If a stairlift runs away, this toothed wheel brakes it. It rolls on the lift's rack all the time, at about 20 rpm, and normally turns a catch disc with it. When the disc is stopped, the wheel must slip on it under control.

Interfaces, from the wheel's axis: the rack's pitch line is 48 mm away; the rack is 15 mm wide, module 4, 20 degrees, and the wheel's teeth take 0.3 mm of backlash. The disc's hub, 35 mm in diameter, passes through the wheel. Friction rings of 70 mm outside and 35.2 mm inside press on both its faces with 8 kN. The drive pinion beside it limits the wheel to 63 mm radius.

It slips at 155 N m, which is 3.2 kN at the teeth. It works indoors in a closed gear case. Build rate: 300 a year.

A pitch radius of 48 mm at module 4 means 24 teeth. The tips reach 52 mm, well clear of the pinion.

The wheel is 17 mm wide, so it covers the 15 mm rack with 1 mm over on each side. At 3.2 kN the tooth roots see about 160 MPa.

It has to do two jobs: mesh for years, and slip on friction rings without scoring. Case-hardened 16MnCr5 gives hard teeth and hard faces over a tough core. The blank is turned, hobbed and hardened, and then bore and faces are ground, because hardening distorts them and the slip torque depends on flat faces.

The faces are plain. The tooth roots lie at 43 mm radius, so the friction rings bear on unbroken metal with 8 mm to spare. The bore is 35.1 mm, a running fit on the hub, with no keyway, as the wheel must be free to turn there.

The part in CadQuery (millimetres):

```python
"""Governor wheel."""

import math
import cadquery as cq

MODULE = 4
GOVERNOR_TEETH = 24
BACKLASH = 0.6
PITCH = math.pi * MODULE
WHEEL_W = 17
CLUTCH_HUB = 35
ROOT_FILLET = 1.9


def polar(r, angle, about=(0, 0)):
    return (about[0] + r * math.cos(math.radians(angle)), about[1] + r * math.sin(math.radians(angle)))


def gear_outline(teeth):
    """Involute teeth of 20 degrees, the first on +X."""
    pitch, pressure = MODULE * teeth / 2, math.radians(20)
    base, tip, root = pitch * math.cos(pressure), pitch + MODULE, pitch - 1.25 * MODULE
    involute = lambda a: math.tan(a) - a
    half = lambda r: math.degrees((PITCH - BACKLASH) / 4 / pitch + involute(pressure) - involute(math.acos(min(base / r, 1))))
    radii = [base + (tip - base) * k / 6 for k in range(7)]

    # where the root fillets meet the radial flanks and the root circle
    flank = math.sqrt((root + ROOT_FILLET) ** 2 - ROOT_FILLET**2)
    foot = half(base) + math.degrees(math.asin(ROOT_FILLET / (root + ROOT_FILLET)))

    step = 360 / teeth
    outline = cq.Workplane("XY").moveTo(*polar(flank, -half(base)))
    for a in (step * k for k in range(teeth)):
        rising = [polar(r, a - half(r)) for r in radii]
        falling = [polar(r, a + half(r)) for r in reversed(radii)]
        outline = (
            outline.lineTo(*rising[0])
            .spline(rising[1:], includeCurrent=True)
            .threePointArc(polar(tip, a), falling[0])
            .spline(falling[1:], includeCurrent=True)
            .lineTo(*polar(flank, a + half(base)))
            .tangentArcPoint(polar(root, a + foot), relative=False)
            .threePointArc(polar(root, a + step / 2), polar(root, a + step - foot))
            .tangentArcPoint(polar(flank, a + step - half(base)), relative=False)
        )
    return outline.close()


wheel = (
    gear_outline(GOVERNOR_TEETH)
    .extrude(WHEEL_W)
    .faces(">Z")
    .workplane()
    .hole(CLUTCH_HUB + 0.1)
)

result = wheel
```
